This frame in a prosthetic hand's palm carries four finger drives to the wrist. Datum: middle knuckle; x to the little finger, y to the wrist, z from the hand's back; mm.

- Drives, 13 wide, ending 79 behind the knuckle, seated at z 12: knuckles (−22.5,1.5), (0,0), (24,−0.5), (46,1.5), turned −4°, 0°, 5°, 10°; M2.5 threads 7 and 33 behind each.
- Wrist plate, y 94: slot z 9–17; M3 screws at x −6.5, 1, 8.5, z 13.
- Circuit board, face z 8: M2 at (−18.7,23.8), (35,48.5).
- Palm shell, seated at z 13: M2 through-screws at (−10.5,22.5), (32.2,22.5), (−10,35), (30.5,35).
- Front cover, same seat: M2 from below at (−10.8,14.5), (33.2,14.5).
- Cables pass at (0,76.5), (−9.5,46.5); tie at (−4.5,84).
- Stay below z 24.5.
- Loads: 75 N forwards per knuckle at z 23, or 50 N up or down at y −77.5.
- 150 a year.

The 50 N load acts 171.5 mm ahead of the wrist plate and puts 8.6 Nm on a narrow tail. I mill the frame from 7075 plate, from both sides, and anodise it.

The plate is 4 mm thick. Grooves 1 mm deep locate the drives at their angles and leave a 3 mm floor; the middle two are 13.1 mm wide, the outer two open to the sides. That floor alone would flex, so a rib rises to z 23 between the middle and ring drives, from y 24 to 90. It is about 5.5 mm wide and narrows to 4 mm beside the ring motor.

At the wrist the tail is 8 mm thick. It fills the plate's slot and leaves 2.5 mm of metal above and below the M3 threads.

The drive and cover screws are countersunk from below, so their heads stay clear of the board. Six bosses, 1 mm high, carry the board. Windows 9 mm wide under three of the drives save weight.

The part in CadQuery (millimetres):

```python
"""Chassis."""

import math
import cadquery as cq

RUN = 0.05  # a running fit, over its nominal size
CORNER_R = 2.1  # inside corners of milled outlines
PITCH = {2: 0.4, 2.5: 0.45, 3: 0.5, 4: 0.7}  # ISO 261 coarse threads
CLEAR = {2: 2.4, 2.5: 2.9, 3: 3.4}  # ISO 273 medium holes
SINK = 2.24  # ISO 10642 head, in diameters
KNUCKLE_Z = 23  # above the back of the hand
FINGERS = {"index": (-22.5, 1.5, -4), "middle": (0, 0, 0), "ring": (24, -0.5, 5), "little": (46, 1.5, 10)}  # x, y, fan
BASE_W = 13
BASE_BOTTOM = -11
BASE_SCREWS = (7, 33)
POSTS = [(-10.5, 22.5), (32.2, 22.5), (-10, 35), (30.5, 35)]
BAR_SCREWS = [(-10.8, 14.5), (33.2, 14.5)]
CHASSIS_Z, CHASSIS_TOP, TAIL_TOP = 9, 13, 17
CHASSIS_OUTLINE = [(-27.5, 0, 2), (12, -2, 0), (50, 1, 2), (49.5, 22, 0), (43, 54, 3), (17, 60, 4), (16, 74.5, 4), (13, 82, 4), (12, 94, 0), (-10, 94, 0), (-13, 74.5, 4), (-14, 58, 4), (-27.5, 54, 3)]
CHASSIS_WINDOW_W, CHASSIS_WINDOWS = 9, [[], [(12, 28)], [(12, 28), (38, 50)], [(12, 28)]]  # under each finger, from and to
SPINE, SPINE_TOP = (6, 12, 24, 90), 23  # a rib between the middle and ring drives carries the fingers' load to the tail: x from, x to, y from, y to
TAIL_OUTLINE = [(-13, 58), (-6, 58), (-6, 76), (14, 76), (14, 94), (-13, 94)]
GROOVE_END = 81
LEAD_SLOTS = [(0, 76.5, 5.5, 8), (-9.5, 46.5, 4.5, 14)]  # x, y, width, length
TIE_HOLE, TIE_HOLE_D = (-4.5, 84), 3.4  # for the tie of the wrist lead
BOARD_BOSS_D = 5
BOARD_Z = 8
BOARD_SCREWS = [(-18.7, 23.8), (35, 48.5)]
PLATE_SEAT_Y = 94
WRIST_THREAD_L = 5.3
CHASSIS_SCREWS = [(-6.5, 13), (1, 13), (8.5, 13)]


def level(z=0):
    return cq.Plane.XY(origin=(0, 0, z))


def polar(length, angle, start=(0, 0)):
    return start[0] + length * math.cos(math.radians(angle)), start[1] + length * math.sin(math.radians(angle))


def heading(a, b):
    return math.degrees(math.atan2(b[1] - a[1], b[0] - a[0]))


def outline(plane, corners):
    """A polygon of (u, v) or (u, v, fillet radius)."""
    runs = []
    for before, corner, after in zip(corners[-1:] + corners[:-1], corners, corners[1:] + corners[:1]):
        if len(corner) == 2 or not corner[2]:
            runs.append([corner[:2]])
            continue
        back, radius = heading(corner, before), corner[2]
        half = ((heading(corner, after) - back + 180) % 360 - 180) / 2
        leg, sag = radius / math.tan(math.radians(abs(half))), radius / math.sin(math.radians(abs(half))) - radius
        runs.append([polar(leg, back, corner), polar(sag, back + half, corner), polar(leg, back + 2 * half, corner)])
    wire = cq.Workplane(plane).moveTo(*runs[0][0])
    for i, run in enumerate(runs):
        if i:
            wire = wire.lineTo(*run[0])
        if len(run) == 3:
            wire = wire.threePointArc(run[1], run[2])
    return wire.close()


def block(plane, u0, u1, v0, v1, radius=0):
    return outline(plane, [(u0, v0, radius), (u1, v0, radius), (u1, v1, radius), (u0, v1, radius)])


def centred(plane, width, length, radius=0, at=(0, 0)):
    return block(plane, at[0] - width / 2, at[0] + width / 2, at[1] - length / 2, at[1] + length / 2, radius)


def discs(plane, d, centres):
    return cq.Workplane(plane).pushPoints(centres).circle(d / 2)


def tapped_hole(centre, d, depth):
    """A blind thread into the wrist seat, with its drilled run-out."""
    core, run_out = (d - PITCH[d]) / 2, depth + 1.6 * PITCH[d]
    return (
        cq.Workplane("XY", origin=centre)
        .polyline([(0, 0), (d / 2, 0), (d / 2, -depth), (core, -depth), (core, -run_out), (0, -run_out - 0.6 * core)])
        .close()
        .revolve(360, (0, 0), (0, 1))
    )


def sunk_holes(body, plane, centres, d, depth):
    return body.copyWorkplane(cq.Workplane(plane)).pushPoints(centres).cskHole(CLEAR[d], SINK * d, 90, depth)


KNUCKLES = [cq.Location((x, y, KNUCKLE_Z), (0, 0, 1), fan) for x, y, fan in FINGERS.values()]
BASE_SCREW_PLACES = [(knuckle * cq.Location((0, y, 0))).toTuple()[0][:2] for knuckle in KNUCKLES for y in BASE_SCREWS]

chassis = (
    outline(level(CHASSIS_Z), TAIL_OUTLINE)
    .extrude(TAIL_TOP - CHASSIS_Z)
    .intersect(outline(level(CHASSIS_Z), CHASSIS_OUTLINE).extrude(TAIL_TOP))
    .union(outline(level(CHASSIS_Z), CHASSIS_OUTLINE).extrude(CHASSIS_TOP - CHASSIS_Z))
    .union(block(level(CHASSIS_Z), *SPINE).extrude(SPINE_TOP - CHASSIS_Z))
)

for knuckle, left, right in zip(KNUCKLES, (3, 1, 1, 1), (1, 1, 1, 3)):  # a groove locates each finger module
    floor = cq.Plane(knuckle * cq.Location((0, 0, BASE_BOTTOM)))
    chassis = chassis.cut(block(floor, -left * BASE_W / 2 - RUN, right * BASE_W / 2 + RUN, -10, GROOVE_END, CORNER_R).extrude(SPINE_TOP))

for knuckle, spans in zip(KNUCKLES, CHASSIS_WINDOWS):
    for span in spans:
        chassis = chassis.cut(block(cq.Plane(knuckle), -CHASSIS_WINDOW_W / 2, CHASSIS_WINDOW_W / 2, *span, 3).extrude(-KNUCKLE_Z))

for x, y, width, length in LEAD_SLOTS:
    chassis = chassis.cut(centred(level(), width, length, CORNER_R, (x, y)).extrude(TAIL_TOP))

chassis = (
    chassis.union(discs(level(BOARD_Z), BOARD_BOSS_D, POSTS + BOARD_SCREWS).extrude(CHASSIS_Z - BOARD_Z))
    .cut(discs(level(), CLEAR[2], POSTS).extrude(TAIL_TOP))
    .cut(discs(level(), 2, BOARD_SCREWS).extrude(TAIL_TOP))
    .cut(discs(level(), TIE_HOLE_D, [TIE_HOLE]).extrude(TAIL_TOP))
)

underside = cq.Plane(origin=(0, 0, CHASSIS_Z), xDir=(1, 0, 0), normal=(0, 0, -1))
chassis = sunk_holes(chassis, underside, [(x, -y) for x, y in BASE_SCREW_PLACES], 2.5, CHASSIS_TOP - CHASSIS_Z)
chassis = sunk_holes(chassis, underside, [(x, -y) for x, y in BAR_SCREWS], 2, CHASSIS_TOP - CHASSIS_Z)

for x, z in CHASSIS_SCREWS:
    chassis = chassis.cut(tapped_hole((x, PLATE_SEAT_Y, z), 3, WRIST_THREAD_L))

result = chassis
```
